- Floor of a wheeled parcel robot, 14 kg laden; 3,000 a year.
- Datum: midway between the wheels; x right as seen from the front, y rearward, mm.
- Inside a bowed 350x440 housing, its tail flat at y 216, on M4 seats at (±100,-165), (±150,70), (±96,170). M4 posts: (±163,±55), (±150,-151), (±118,176).
- Axle blocks, 46 wide: M5 at (±80,±12), (±94,±12); 4 mm dowels at (±87,±12). The axles must line up; each brings 6 N m of bending at rest, 18 in a knock.
- Passing through: rotors, 42 mm from x ±105 and 54 mm from ±110; 70 mm tyres from ±160, axles 17.5 above the top face; castors swinging 51 mm at (0,±175); the housing's tongues, 49 wide, x ±106.7 to ±108.5.
- M5: castor blocks (-53,±166), (-53,±184); tipping unit (-122,-87), (-122,-102), (-16,-87), (-16,-102).
- M4: hoods (118,-36), (146,-36) and diagonally opposite; strap (63,31), (63,159); contacts (±37,203).
- Battery 146x102 at (69,95), held in x.
- Fuse at (-30,125), changed from below through a hatch, whose 31 mm plug reaches up into this piece; M3 at (-30,102), (-30,148).
- M3 for boards: (±45,±17), (35/121,-128/-62), (-147/-61,48/148), (-99,98). Magnet sensors under the board at (0,0) look down.

The robot's main units all fasten to this piece, so one flat sheet serves as the common reference. 4 mm 5052 is laser-cut to the housing's outline, drawn in by 6 mm.

The axle blocks load it most. Across a block's 46 mm, less two screw holes, 35 mm of sheet remain: 6,000 / (35 x 4² / 6) = 64 MPa at rest. A knock of 18 N m would bring that strip alone to its yield, so it counts on the sheet beside the block.

A laser-cut hole isn't good enough to line up two axles. The four dowel holes for the blocks are reamed on a mill in one set-up, within a position zone of 0.03 mm. Four more dowels stand at the battery's ends; their holes are reamed too, as a laser-cut one can't be relied on to grip a pressed dowel.

Threads in thin, soft sheet wear out in service, so the M4 and M5 holes for removable units are sized for clinch nuts, and the board holes for pressed standoffs. Posts, axle blocks and castor blocks get plain clearance holes for screws from below.

Stepped cuts at both sides clear rotor, tyre and the housing's tongue. A 76 x 60 window opens the plate under the magnet sensors. Three more windows take out weight under battery, board and tipping unit.

The model, in CadQuery:

```python
"""Base plate."""

import math
import cadquery as cq


def polar(radius, angle, about=(0, 0)):
    return about[0] + radius * math.cos(math.radians(angle)), about[1] + radius * math.sin(math.radians(angle))


def crossing(a, reach_a, b, reach_b):
    """The point at these distances from a and b, on the left of the line from a to b."""
    span = math.dist(a, b)
    turn = math.acos((reach_a**2 + span**2 - reach_b**2) / (2 * reach_a * span))
    return polar(reach_a, heading(a, b) + math.degrees(turn), a)


def heading(a, b):
    return math.degrees(math.atan2(b[1] - a[1], b[0] - a[0]))


HALF_W, HALF_L = 175, 220  # half the housing's width and length, where it is widest
SIDE_R, END_R, CORNER_R = 2200, 240, 68  # in plan
NOTCH_INSET = 11
NOTCH_SIDE_Y, NOTCH_NOSE_ANGLE, NOTCH_TAIL_ANGLE = 55, 36, 31
ARM_YS = (-55, -115)
PANEL_Y = HALF_L - 3.5  # flat of the tail panel
HUB_X = 186
CLEAR = {2: 2.4, 3: 3.4, 4: 4.5, 5: 5.5}  # ISO 273 medium
CLINCH = {4: (5.4, 7.9), 5: (6.4, 8.7)}  # shank, body
STANDOFF_D = 4.2
DOWEL_D = 4
GRIP = 0.02
BASE_T = 4
BASE_INSET = 6
SKIRT_SCREWS = [(side * x, y) for side in (1, -1) for x, y in ((100, -165), (150, 70), (96, 170))]
WHEEL_CUTS = [(103.5, 51), (158.5, 72)]  # for rotor and tyre: inner end, width
HATCH_WAY_D = 32.5
BASE_WINDOWS = [((0, 0), 76, 60), ((69, 97), 100, 64), ((78, -95), 68, 48)]  # under floor board, battery and main board
HUB_T = 8
CUP_L = 65
COVER_BOSS_L = 5
COVER_T = 3
CODE_GAP = 0.6
READ_HEAD = (18, 12, 5.4)
SADDLE_L = 24
SADDLE_YS = (-12, 12)
SADDLE_SCREWS, SADDLE_DOWELS = [(x, y) for x in (-7, 7) for y in SADDLE_YS], [(0, y) for y in SADDLE_YS]  # from the middle of an axle block
CUP_X = HUB_X - HUB_T - CUP_L
COVER_X = CUP_X - COVER_T - COVER_BOSS_L
SADDLE_FACE_X = COVER_X - CODE_GAP - READ_HEAD[2]
SADDLE_X = SADDLE_FACE_X - SADDLE_L / 2
HOOD_SCREWS = [(118, -36), (146, -36)]
FRAME_Y = sum(ARM_YS) / 2
FRAME_SCREWS = [(x, y) for x in (-122, -16) for y in (-87, -102)]
FRAME_WINDOW = (70, 50)
FRAME_WINDOW_X = (FRAME_SCREWS[0][0] + FRAME_SCREWS[-1][0]) / 2
CASTOR_Y, CASTOR_HOLE_D = 175, 56
BLOCK_SCREWS = [(-53, -9), (-53, 9)]
BATTERY, BATTERY_AT, BATTERY_STOP_YS = (146, 102, 68), (69, 95), (-12, 12)
STRAP_X = 63
STRAP_SCREW_Y = 64
CONTACT_FEET = [(-37, 203), (37, 203)]
FUSE_AT = (-30, 125)
FUSE_LUG_Y = 23
RANGE_STUD_X = 20
BOARDS = {  # size, mounting holes, sockets (kind, x, y, turn)
    "motor": ((96, 110), [(-43, -50), (43, -50), (-43, 50), (43, 50), (5, 0)], {
        "J1": ("power", 28, 48, 180), "J2": ("motor", -20, -46, 0), "J3": ("motor", -20, -17, 0), "J4": ("motor", -20, 12, 0),
        "J5": ("signal", 41, -37, 90), "J6": ("signal", 41, -22.5, 90), "J7": ("home", 41, -9, 90), "J8": ("bus", 41, 7, 90), "J9": ("stop", 41, 25.5, 90)}),
    "main": ((96, 76), [(-43, -33), (43, -33), (-43, 33), (43, 33)], {
        "J1": ("bus", -28, 31, 0), "J2": ("signal", -41, 14, 90), "J3": ("range", -41, -14, 90), "J4": ("monitor", 21, 31, 0)}),
    "floor": ((100, 44), [(-45, -17), (45, -17), (-45, 17), (45, 17)], {"J1": ("signal", 28, -15, 0), "J2": ("loop", 4, -15, 0)}),
    "range": ((50, 18), [(-RANGE_STUD_X, 0), (RANGE_STUD_X, 0)], {"J1": ("range", 0, 0, 0)}),
}
BOARD_AT = {"motor": (-104, 98), "main": (78, -95), "floor": (0, 0)}
FAR = 300  # beyond every piece


def plan(half_w, half_l, side_r, end_r, corner_r):
    """Bowed sides, bowed ends and round corners."""
    flank, end = (half_w - side_r, 0), (0, half_l - end_r)
    corner = crossing(flank, side_r - corner_r, end, end_r - corner_r)
    low, high = heading(flank, corner), heading(end, corner)
    px, py = polar(side_r, low, flank)
    mx, my = polar(corner_r, (low + high) / 2, corner)
    qx, qy = polar(end_r, high, end)
    return (
        cq.Workplane("XY")
        .moveTo(px, -py)
        .threePointArc((half_w, 0), (px, py))
        .threePointArc((mx, my), (qx, qy))
        .threePointArc((0, half_l), (-qx, qy))
        .threePointArc((-mx, my), (-px, py))
        .threePointArc((-half_w, 0), (-px, -py))
        .threePointArc((-mx, -my), (-qx, -qy))
        .threePointArc((0, -half_l), (qx, -qy))
        .threePointArc((mx, -my), (px, -py))
        .close()
    )


def body_plan(inset):
    return plan(HALF_W - inset, HALF_L - inset, SIDE_R - inset, END_R - inset, CORNER_R - inset)


def notch_places():
    """The eight posts."""
    flank, bow = (HALF_W - SIDE_R, 0), math.degrees(math.asin(NOTCH_SIDE_Y / SIDE_R))
    corner = crossing((0, END_R - HALF_L), END_R - CORNER_R, flank, SIDE_R - CORNER_R)
    right = [polar(SIDE_R - NOTCH_INSET, angle, flank) for angle in (-bow, bow)]
    right.append(polar(CORNER_R - NOTCH_INSET, -NOTCH_NOSE_ANGLE, corner))
    right.append(polar(END_R - NOTCH_INSET, 90 - NOTCH_TAIL_ANGLE, (0, HALF_L - END_R)))
    return [(side * x, y) for side in (1, -1) for x, y in right]


PILLARS = notch_places()


def on_saddles(points):
    return [(side * (SADDLE_X + x), side * y) for side in (1, -1) for x, y in points]


def board_feet(*names):
    return [(BOARD_AT[name][0] + x, BOARD_AT[name][1] + y) for name in names for x, y in BOARDS[name][1]]


def on_castors(points):
    return [(x + u, y + v) for x, y in CASTORS for u, v in points]


def rounded_block(place, length, width, radius):
    return cq.Workplane("XY").center(*place).rect(length, width).extrude(BASE_T).edges("|Z").fillet(radius)


CASTORS = [(0, -CASTOR_Y), (0, CASTOR_Y)]
STRAP_FEET = [(STRAP_X, BATTERY_AT[1] + k * STRAP_SCREW_Y) for k in (-1, 1)]
HOOD_FEET = [(side * x, side * y) for side in (1, -1) for x, y in HOOD_SCREWS]
FUSE_FEET = [(FUSE_AT[0], FUSE_AT[1] + k * FUSE_LUG_Y) for k in (-1, 1)]
FEET = HOOD_FEET + STRAP_FEET
BOARD_FEET, FLOOR_FEET = board_feet("motor", "main"), board_feet("floor")
SADDLE_FEET, BLOCK_FEET = on_saddles(SADDLE_SCREWS), on_castors(BLOCK_SCREWS)
DOWELS = on_saddles(SADDLE_DOWELS) + [(BATTERY_AT[0] + k * (BATTERY[0] + DOWEL_D + 1) / 2, BATTERY_AT[1] + y) for k in (-1, 1) for y in BATTERY_STOP_YS]

plate = body_plan(BASE_INSET).extrude(BASE_T)
plate = plate.cut(
    cq.Workplane("XY", origin=(0, PANEL_Y - BASE_INSET - 0.5, 0)).box(FAR, FAR, BASE_T, centered=(True, False, False))
)
for x, width in WHEEL_CUTS:
    for side in (1, -1):
        plate = plate.cut(rounded_block((side * (x + HALF_W / 2), 0), HALF_W, width, 6))
for place, *size in (*BASE_WINDOWS, ((FRAME_WINDOW_X, FRAME_Y), *FRAME_WINDOW)):
    plate = plate.cut(rounded_block(place, *size, 8))
for places, d in ((CASTORS, CASTOR_HOLE_D), ([FUSE_AT], HATCH_WAY_D), (PILLARS, CLEAR[4]), (SADDLE_FEET + BLOCK_FEET, CLEAR[5]), (FEET + CONTACT_FEET + SKIRT_SCREWS, CLINCH[4][0]),
                  (FRAME_SCREWS, CLINCH[5][0]), (BOARD_FEET + FUSE_FEET + FLOOR_FEET, STANDOFF_D), (DOWELS, DOWEL_D - GRIP)):
    plate = plate.faces(">Z").workplane(origin=(0, 0, 0)).pushPoints(places).hole(d)

result = plate
```
